In a walking robot's ankle, the foot pitches and rolls about two axes that meet in one point. This part joins shin and foot there. Take that point as the datum, x across the foot and y along it.
- Shin: a fork with a 34 mm gap, centred, and bearings for one 12 mm pin along x, 50 mm long.
- Foot: two lugs along y, their inner faces 43.4 mm apart, each 12 mm thick with a bearing for a 12 mm pin, 24 mm long.
- The pins turn in those bearings, so they must sit fast in this part.
- Travel: 48° up, 40° down, 20° to each side.
- Room: the foot's base lies 25 mm below the datum, the fork's roof 48 mm above.
- Load: up to 6.5 kN through the joint, coming and going at each stride.
- 40 a year.

Each foot pin carries up to 3.25 kN, about 6 mm outside the part, and tries to lever itself out of its hole. With 11.5 mm of grip the pressure at the hole's mouth reaches roughly 170 MPa. I use 42CrMo4, milled from bar, to keep the press fits tight.

The block is a plus in plan, 33.6 mm across and 43 mm along, and 20 mm thick. That leaves 0.2 mm to the fork and to the lugs on each side. The corners between the arms carry little and are milled away.

All three holes are reamed to 11.98 mm for 12 mm pins, in one jig, so that the axes meet. The cross hole goes right through. The two others stop 4 mm short of it, which gives the short pins a floor. Each hole has 4 mm of steel above and below. Turning about either axis, the corners sweep less than 24 mm, inside the room at the base and the roof.

The model, in OpenSCAD:

```openscad
// Ankle cross.

$fn = 96;

eps = 0.01;
TIGHT = 0.02;

PIN = 12;
FORK_IN = 17;
CROSS_Y = 21.5;

x = FORK_IN - 0.2;
half = 10;          // half the width and height of the arms
bore_depth = 11.5;
corner_r = 2;
inner_r = 4.5;

module cross_profile() {
    // round the outer corners, then fillet the inner ones
    offset(r = corner_r) offset(delta = -corner_r)
        offset(r = -inner_r) offset(delta = inner_r) {
            square([2 * half, 2 * CROSS_Y], center = true);
            square([2 * x, 2 * half], center = true);
        }
}

module ankle_cross() {
    difference() {
        linear_extrude(height = 2 * half, center = true)
            cross_profile();

        // through bore along x
        rotate([0, 90, 0])
            cylinder(d = PIN - TIGHT, h = 2 * x + 2 * eps, center = true);

        // blind bores from both ends along y
        for (way = [1, -1])
            rotate([-90 * way, 0, 0])
                translate([0, 0, CROSS_Y - bore_depth])
                    cylinder(d = PIN - TIGHT, h = bore_depth + eps);
    }
}

ankle_cross();
```
